Design the rod of a trailer damper. Its datum is the face that the valve stack is clamped against.

**Inner end:** the stack is 37.4 mm long with bores of 6.1 to 6.2 mm, held by an M6 nut 5.2 mm high at 10 Nm (8 kN). The first piece is a 17 mm plate.

**Outer end:** an eye with a blind M8 hole. Its mouth lies 133.6 mm from the datum, the thread is 9 mm deep and a flat floor lies at 11 mm, with a 6.8 mm core below the thread. The eye is tightened with 10 Nm.

**Between:** a bush of 8.02 mm bore, and a seal and wiper for an 8 mm f7 rod.

Loads are 3,600 N of pull on the stack and 2,300 N of push, with 132 mm free between bush and eye bolt. Grit and salt reach the outer part. We can't nitride. 100,000 a year.

C45 suits both the clamp and the surface. The nut's 8 kN puts 398 MPa on the M6 section of 20.1 mm², so I want cold-worked medium-carbon steel. The blank is headed, the threads are rolled, and the shank is ground to 7.95 mm. Hard chrome of 15 µm brings it to 7.98 mm, within f7, and resists grit and salt.

In push, the shank as a cantilever 132 mm long buckles at about 5,800 N, against 2,300 N.

The inner spigot is 6 mm across and 44 mm long, threaded over its last 11 mm so that the nut has full thread. The shoulder it leaves is narrow, about 19 mm², and will bed in a little under the clamp.

At the eye end 7.5 mm of M8 is followed by a 6 mm dog, 3 mm long. It passes the hole's core and seats on the floor, which preloads the thread and fixes the length. A 7.2 mm run-out joins thread and shank.

The model, in FreeCAD:

```python
"""Piston rod. The shoulder for the valve stack is at z = 0."""

import FreeCAD as App
import Part
from FreeCAD import Vector

SET_DOWN = 0.8  # the weld at each of the damper's two mounts shortens it by this much; lengths here are those before welding
CENTRES = 505 + 2 * SET_DOWN
EDGE = 0.4  # chamfer on turned edges
WALL = 1.5
MOUTH_X = 381.5
ROD_D = 8
ROD_GROUND = 7.95
EYE_THREAD_L = 7.5
RUNOUT_D, RUNOUT_L = 7.2, 1.5  # the thread's blank, at the neck's mouth
DOG_D, DOG_L = 6, 3  # the tip is tightened on the floor of the neck's hole
SPIGOT_D = 6
SPIGOT_L = 44
NECK_L = 10
FLANGE_T = 2
BOSS_H = 2
CORE_L = 11
RING_D = 25
WIPER_SEAT_L = 4.5
BEARING_SEAT_L = 13
LAND_L = 1.5
POCKET_L = 5.5
PLATE_T = 3
BUMPER_L = 6
LAND_Z = WIPER_SEAT_L + BEARING_SEAT_L  # depths in the housing of wiper, bush and seal, from its outer end
POCKET_Z = LAND_Z + LAND_L
PLATE_Z = POCKET_Z + POCKET_L
RIM_Z = PLATE_Z + PLATE_T
NOSE_X = MOUTH_X - WALL
SHOULDER_X = NOSE_X - RIM_Z - BUMPER_L
RING_Z = NECK_L + FLANGE_T + BOSS_H + RING_D / 2
NECK_X = CENTRES - RING_Z
ROD_L = NECK_X - SHOULDER_X + CORE_L  # from the shoulder to the eye's end
SHANK_L = ROD_L - DOG_L - EYE_THREAD_L - RUNOUT_L

points = [
    (0, -SPIGOT_L),
    (SPIGOT_D / 2 - EDGE, -SPIGOT_L),
    (SPIGOT_D / 2, -SPIGOT_L + EDGE),
    (SPIGOT_D / 2, 0),
    (ROD_GROUND / 2, 0),
    (ROD_GROUND / 2, SHANK_L),
    (RUNOUT_D / 2, SHANK_L + RUNOUT_L / 2),
    (RUNOUT_D / 2, SHANK_L + RUNOUT_L),
    (ROD_D / 2, SHANK_L + RUNOUT_L),
    (ROD_D / 2, ROD_L - DOG_L),
    (DOG_D / 2, ROD_L - DOG_L),
    (DOG_D / 2, ROD_L - EDGE),
    (DOG_D / 2 - EDGE, ROD_L),
    (0, ROD_L),
    (0, -SPIGOT_L),
]
profile = Part.Face(Part.makePolygon([Vector(r, 0, z) for r, z in points]))
result = profile.revolve(Vector(0, 0, 0), Vector(0, 0, 1), 360)

Part.show(result)
```
